We need a soft end stop for an air cylinder's piston, one at each end, 1,200 a year in all.

Datum: the piston's flat end, 61 mm across. From it stands a hub: 22 mm across for the first 2 mm, then 24 mm up to 4 mm. The stop must hold on this hub without glue or tools, and its face should be level with the hub's end.

It lands on a steel ring with a 31 mm opening and a 62 mm rim. Six 4 mm air holes sit in the ring on a 55 mm circle, and they should stay mostly open at rest.

Air has already slowed the piston: about 20 kg arrives at no more than 0.3 m/s. The piston may then be held against the stop with 3.1 kN. When it has to start back, supply air must get under the stop, or only part of the piston pushes.

At 0.3 m/s the stop takes about 0.9 J, so 4 mm of TPU is enough. It has to survive repeated landing, stretching and pressing.

A ring 2 mm thick with a 22 mm bore snaps under the 24 mm hub and stays there. Above it the bore opens to 25 mm, clear of the hub. Stretching 22 mm over 24 mm is 9%, easy for this material.

The outside is 54 mm. That covers only about 1.5 mm of each 4 mm air hole.

Six radial grooves, 6 mm wide and 1 mm deep, cross the landing face from bore to rim. They let the supply spread under the bumper, so the whole piston pushes from the start. About 1,100 mm² still touch, and the 3.1 kN press on them with 2.8 MPa.

Injection moulding gives the stepped bore and the grooves in one shot. Both open toward the landing face, so the core draws straight out of a plain two-part mould, and 1 degree of draft frees the rim.

CAD program (build123d, mm):

```python
"""Bumper. Buttons into the neck of the piston's hub; its grooves let air reach the whole piston at the end of the stroke."""

from math import radians, tan
from build123d import *

LEAD = 0.5
NOTCHES, NOTCH_W, NOTCH_DEPTH = 6, 6, 1  # air grooves across the landing face
DRAFT = 1
HUB_D, HUB_L, NECK_D, NECK_L = 24, 4, 22, 2
BUMPER_D = 54
UP = (Align.CENTER, Align.CENTER, Align.MIN)


def half_section(*corners):
    """The sketch of a body of revolution about z, from its corners as (diameter, z)."""
    with BuildSketch(Plane.XZ) as section:
        with BuildLine():
            Polyline([(d / 2, z) for d, z in corners], close=True)
        make_face()
    return section.sketch


lean, clear = 2 * HUB_L * tan(radians(DRAFT)), HUB_D + 2 * LEAD
with BuildPart() as bumper:
    revolve(half_section(
        (NECK_D, 0), (BUMPER_D, 0), (BUMPER_D - lean, HUB_L), (clear, HUB_L), (clear, NECK_L), (NECK_D, NECK_L)), Axis.Z)
    with Locations((0, 0, HUB_L - NOTCH_DEPTH)), PolarLocations(BUMPER_D / 3, NOTCHES):
        Box(BUMPER_D / 2, NOTCH_W, NOTCH_DEPTH, align=UP, mode=Mode.SUBTRACT)

result = bumper.part
```
